- Turns the drive axle of a small toy from an upright pinion above it.
- Datum: where the pinion's vertical axis crosses the horizontal axle.
- Pinion: nylon, 10 teeth, module 0.5, profile shift 0.35; its teeth stand 3.0 to 6.6 mm above the axle's axis. The axle must turn at half its speed.
- Axle: 2.5 mm steel, knurled under this part; a 3 mm collar begins 1.75 mm to the left of the datum.
- A fixed cheek 7.1 mm to the left takes the axle's end thrust on this part.
- The floor below is 6.65 mm from the axle's axis.
- Torque: 24 mN m at 200 rpm, 60 mN m stalled.
- Greased, indoors; 100,000 a year.

Half speed from 10 teeth means 20, here as face teeth, since the axes cross at a right angle. Acetal runs well against the nylon pinion, and injection moulding forms teeth, hub and bore together.

The teeth span radii of 4.8 to 6.2 mm and are 1 mm high. Their flanks lie flatter toward the outside, as the straight pinion requires. Stalled, they carry 60 / 5 = 12 N. The disc's radius is 6.25 mm, which leaves 0.4 mm to the floor.

The bore is 2.42 mm, a press fit on the axle. The hub is 5.3 mm long: its nose stops on the collar and so sets the mesh, while its back ends 0.05 mm from the cheek and takes the thrust. That back is reduced to 3.8 mm across, so it rubs on a small radius.

The part in CadQuery (millimetres):

```python
"""Axle crown. z = 0 is the root of its teeth, 3.25 mm to the left of the datum; +z runs to the right along the axle. Its nose stops on the axle's collar, and its back runs on the fixed cheek."""

import math
import cadquery as cq

GRIP = 0.08  # interference of a hub on its shaft
STEP_D, LEAD_IN = 2.5, 0.3  # the thicker stretch of a stepped shaft; a hub's lead-in seats on its shoulder
CHEEKS_X, THRUST_R = [(-8.4, -7.1), (6.8, 8.1)], 1.9  # the first cheek alone, between crown and wheel, holds the axle endwise: 0.15 of float
MODULE, BACKLASH, PINION_SHIFT = 0.5, 0.05, 0.35
PINION_TEETH = 10
AXLE_TEETH = 20


def cos(angle):
    return math.cos(math.radians(angle))


def tan(angle):
    return math.tan(math.radians(angle))


def involute(angle):
    return math.tan(angle) - angle


def tooth_half(teeth, module, shift, thinner, r):
    """Half the angle of a 20 degree involute tooth at radius r, in radians."""
    pitch_r = module * teeth / 2
    base = pitch_r * cos(20)
    thick = module * (math.pi / 2 + 2 * shift * tan(20)) - thinner
    return thick / (2 * pitch_r) + involute(math.radians(20)) - involute(math.acos(min(base / r, 1)))


def crown_gap(pinion):
    """From a pinion's axis to the root of the crown that it drives."""
    return MODULE * (pinion / 2 + 1.15 + PINION_SHIFT)


def crown_teeth(teeth, pinion, radii):
    """Face teeth standing on z = 0, one on +x; their flanks lie flatter outward, as the pinion needs."""
    gap, base = crown_gap(pinion), MODULE * pinion / 2 * cos(20)
    ends = []
    for r in radii:
        rolling = r * pinion / teeth
        slope = math.tan(math.acos(min(base / rolling, cos(9))))
        thick = 2 * math.pi * r / teeth - 2 * rolling * tooth_half(pinion, MODULE, PINION_SHIFT, BACKLASH, rolling) - 2 * BACKLASH
        half = lambda z: min(max(thick / 2 + (gap - z - rolling) * slope, 0.07), math.pi * r / teeth - 0.12)
        corners = [(r, side * half(z), z) for side, z in ((-1, 0), (1, 0), (1, 2 * MODULE), (-1, 2 * MODULE))]
        ends.append(cq.Wire.makePolygon([cq.Vector(*p) for p in corners], close=True))
    tooth = cq.Solid.makeLoft(ends, True)
    return cq.Workplane("XY").newObject(
        [tooth.rotate(cq.Vector(0, 0, 0), cq.Vector(0, 0, 1), 360 * k / teeth) for k in range(teeth)]
    )


CROWN_NOSE = 1.5

r, back = MODULE * AXLE_TEETH / 2, crown_gap(PINION_TEETH) + CHEEKS_X[0][1] + 0.05
bore_r = (STEP_D - GRIP) / 2

gear = (
    cq.Workplane("XZ")
    .polyline([
        (bore_r, back), (THRUST_R, back), (2.4, back + 0.3), (2.4, -1.3), (r + 1.25, -1.3), (r + 1.25, 0), (2.4, 0),
        (2.4, CROWN_NOSE), (bore_r + 0.25, CROWN_NOSE), (bore_r, CROWN_NOSE - LEAD_IN),
    ])
    .close()
    .revolve(360, (0, 0, 0), (0, 1, 0))
    .union(crown_teeth(AXLE_TEETH, PINION_TEETH, (r - 0.2, r + 1.2)))
)

result = gear
```
